This piece is what a robotic mower touches first, at 0.4 m/s and up to 18 kg, and it must pass the touch on to sensors. The nose outline, in mm back from the front plane and off the centre line, runs through 9/0, 12/55, 22/113, 49/168, 102/202 and 185/213. The shell's edge lies 114 above the lawn and turns down at 166 back, with a round of 27 mm radius. Inside sits a rigid carrier, 72 to 108 high. On each side it has four upright Ø3.8 pegs, 35, 115, 195 and 245 along a line 14.2 inside the outline, and two Ø6 screw posts facing down, 128 and 276 along a line 12.5 inside; their screw heads are Ø11. A pressure strip on the carrier stands 0.5 outside the outline at 100 high and closes at 20 N. A ribbon switch lies 4 inside it at 83 high, across the front. Allow 3.5 mm of inward travel. Outdoors; 50,000 a year.

The touch has to arrive at the strip before anything rigid is hit, so the piece is soft and floats. A U-section in TPU with 3 mm walls wraps the carrier, and its two flanges hang on the pegs and posts. The holes are 3.5 mm wider than a close fit and set outward, so each peg starts at its hole's inner edge and the bumper can only give inward.

A narrow bead inside, at 100 mm high, stands 0.6 mm in front of the pressure strip and concentrates the push there. Low obstacles meet a lip at the bottom. A groove above the lip brings the wall close to the ribbon switch, so a push on the lip alone is felt too.

The U opens inward, so the part draws towards the nose, with slides for the flange holes. The ends stop at 165.5 mm back, with a 29 mm round that follows the shell's edge.

The model, in CadQuery:

```python
"""Bumper."""

import math
import cadquery as cq

WALL = 3
# the shell's foot and crease, from above
SHELL_ROWS = [
    ((4, 0), (12, 0)),
    ((7, 56), (15, 55)),
    ((18, 115), (25, 112)),
    ((46, 171), (51, 166)),
    ((101, 205), (103, 200)),
    ((185, 215), (185, 212)),
    ((270, 216), (270, 213)),
    ((312, 215), (310, 212)),
    ((337, 213), (334, 211)),
    ((372, 208), (372, 206)),
    ((434, 186), (434, 185)),
    ((492, 165), (492, 164)),
    ((540, 136), (539, 135)),
    ((568, 97), (567, 97)),
    ((576, 48), (575, 48)),
    ((577, 0), (576, 0)),
]
BUMPER_TOP, BUMPER_END, BUMPER_ROUND = 114, 166, 27
BUMPER_FLOAT, EDGE_FACE, EDGE_Z = 3.5, 0.5, 100  # how far the bumper gives on its pegs and posts; the pressure strip's face, from the nose's outline, and its middle


def paired(spots):
    """Each place on the left and on the right."""
    return [(x, side * y) for x, y in spots for side in (-1, 1)]


def lean(height, angle):
    return height * math.tan(math.radians(angle))


def ring(half):
    """A closed row of points, anticlockwise from above, from its left half."""
    return [cq.Vector(x, -y, 0) for x, y in half] + [cq.Vector(x, y, 0) for x, y in half[-2:0:-1]]


def loop(points, like):
    """A closed curve through points, which runs in step with the row like."""
    knots = [0.0]
    for a, b in zip(like, like[1:] + like[:1]):
        knots.append(knots[-1] + (b - a).Length ** 0.75)
    return cq.Edge.makeSpline(points, periodic=True, parameters=knots)


def heading(row, i):
    before, after = row[i] - row[i - 1], row[(i + 1) % len(row)] - row[i]
    return (before.normalized() * after.Length + after.normalized() * before.Length).normalized()


def spread(row, by, z=0):
    """The row moved outward in plan, to the height z or z(x)."""
    moved = [
        p + heading(row, i).cross(cq.Vector(0, 0, 1)).normalized() * (by[i] if isinstance(by, list) else by)
        for i, p in enumerate(row)
    ]
    return [cq.Vector(p.x, p.y, z(p.x) if callable(z) else z) for p in moved]


def inset(rings, wall):
    """The rings of a skin, one wall further in."""
    inner = []
    for k, row in enumerate(rings):
        inner.append([])
        for i, p in enumerate(row):
            normals = [
                heading(row, i).cross(rings[j + 1][i] - rings[j][i]).normalized()
                for j in (k - 1, k)
                if 0 <= j < len(rings) - 1
            ]
            a, b = normals[0], normals[-1]
            inner[-1].append(p - (a + b) * (wall / (1 + a.dot(b))))
    return inner


def skin(rings, blends, like):
    """A solid tube through closed rings that returns to its first ring: straight from ring to ring, and rounded at each by its blend."""
    count, curves, faces = len(rings), [], []
    for k, (row, blend) in enumerate(zip(rings, blends)):
        if not blend:
            curves.append([loop(row, like)])
            continue
        sides = [
            [p + (q - p) * min(blend / (q - p).Length, 0.4) for p, q in zip(row, rings[j % count])]
            for j in (k - 1, k + 1)
        ]
        middle = [p * 0.5 + (a + b) * 0.25 for p, a, b in zip(row, *sides)]
        curves.append([loop(r, like) for r in (sides[0], middle, sides[1])])
        round_off = cq.Solid.makeLoft([cq.Wire.assembleEdges([c]) for c in curves[-1]])
        faces += [f for f in round_off.Faces() if f.geomType() != "PLANE"]  # without the flat ends
    faces += [cq.Face.makeRuledSurface(a[-1], b[0]) for a, b in zip(curves, curves[1:] + curves[:1])]
    return cq.Solid.makeSolid(cq.Shell.makeShell(faces)).fix()


def post(at, root, tip, d, draft=0.75):
    """An upright round post, d across at its tip and wider at its root."""
    height = abs(tip - root)
    up = cq.Vector(0, 0, 1 if root > tip else -1)
    return cq.Solid.makeCone(d / 2, d / 2 + lean(height, draft), height, cq.Vector(at.x, at.y, tip), up)


def nose_line():
    """The shell's outline at the top of the bumper."""
    return ring([(a[0] + (b[0] - a[0]) * 0.6, a[1] + (b[1] - a[1]) * 0.6) for a, b in SHELL_ROWS])


def bumper_foot(x):
    return 69 - 0.011 * x


def bumper_top(x):
    return BUMPER_TOP - 2.3 + 0.011 * x


def bumper_rings():
    line = nose_line()
    front = [1, 1, 1, 0.8] + [0] * (len(line) - 7) + [0.8, 1, 1]

    def row(side, nose, z):
        return spread(line, [side + (nose - side) * f for f in front], z)

    return [
        row(-20, -20, bumper_foot),
        row(5.5, 8.4, bumper_foot),
        row(5.2, 8.8, 80.5),
        row(5.1, 1.5, 84),
        row(4.8, 6.8, 92),
        row(4, 6.8, bumper_top),
        row(-18, -18, bumper_top),
    ]


def on_nose(by, stations):
    """Places along the nose, left and right, at a distance outside its outline."""
    line = loop(spread(nose_line(), by), nose_line())
    length = line.Length()
    return paired([(round(p.x, 1), round(-p.y, 1)) for p in (line.positionAt(s / length) for s in stations)])


def bumper_pegs(by=-14.2):
    return on_nose(by, (35, 115, 195, 245))


def bumper_screws(by=-12.5):
    return on_nose(by, (128, 276))


def floating(spots, by):
    """Middles of the bumper's wide holes: each lies with its inner edge on its peg, so that the bumper can only give inward."""
    return [
        cq.Vector(*a) + (cq.Vector(*b) - cq.Vector(*a)).normalized() * (BUMPER_FLOAT / 2)
        for a, b in zip(spots(), spots(by))
    ]


def bumper_outline(y, by):
    """The side profile of what lies behind the bumper's rounded ends, grown by so much."""
    end, top, r = BUMPER_END - 0.5 - by, BUMPER_TOP + 0.5 - by, BUMPER_ROUND + 2 - by
    return (
        cq.Workplane("XZ", origin=(0, y, 0))
        .moveTo(610, -10)
        .lineTo(610, 190)
        .lineTo(50, 190)
        .lineTo(50, top)
        .lineTo(end - r, top)
        .tangentArcPoint((end, top - r), relative=False)
        .lineTo(end, top - 60)
        .lineTo(50, top - 60)
        .lineTo(50, -10)
        .close()
        .val()
    )


def bumper_end():
    """What lies behind the bumper's ends, with their bevels."""
    return cq.Solid.makeLoft([bumper_outline(y, by) for y, by in ((-224, 15), (-215, 0), (215, 0), (224, 15))], True)


def bumper_blank():
    """A U-section, with a bead inside that stands 0.6 in front of the pressure strip."""
    rings = bumper_rings()
    inner = inset(rings, WALL)
    wall = [
        [a + (b - a) * ((z - a.z) / (b.z - a.z)) for a, b in zip(*inner[4:6])]
        for z in (EDGE_Z - 1.5, EDGE_Z + 1.5)
    ]
    bead = [spread(nose_line(), EDGE_FACE + 0.6, z) for z in (EDGE_Z - 0.8, EDGE_Z + 0.8)]
    inside = inner[:5] + [wall[0], *bead, wall[1]] + inner[5:]
    return skin(rings + inside[::-1], [0, 2, 1.2, 1.2, 3, 4, 0] + [0] * 11, nose_line())


def bumper_holes():
    pegs = [post(at, 170, 107.5, 4 + BUMPER_FLOAT, 0.6) for at in floating(bumper_pegs, -12)]
    screws = [post(at, 10, 74, 6.2 + BUMPER_FLOAT, 0.6) for at in floating(bumper_screws, -10)]
    return pegs + screws


bumper = bumper_blank().cut(bumper_end(), *bumper_holes()).clean()

result = cq.Workplane(obj=bumper)
```
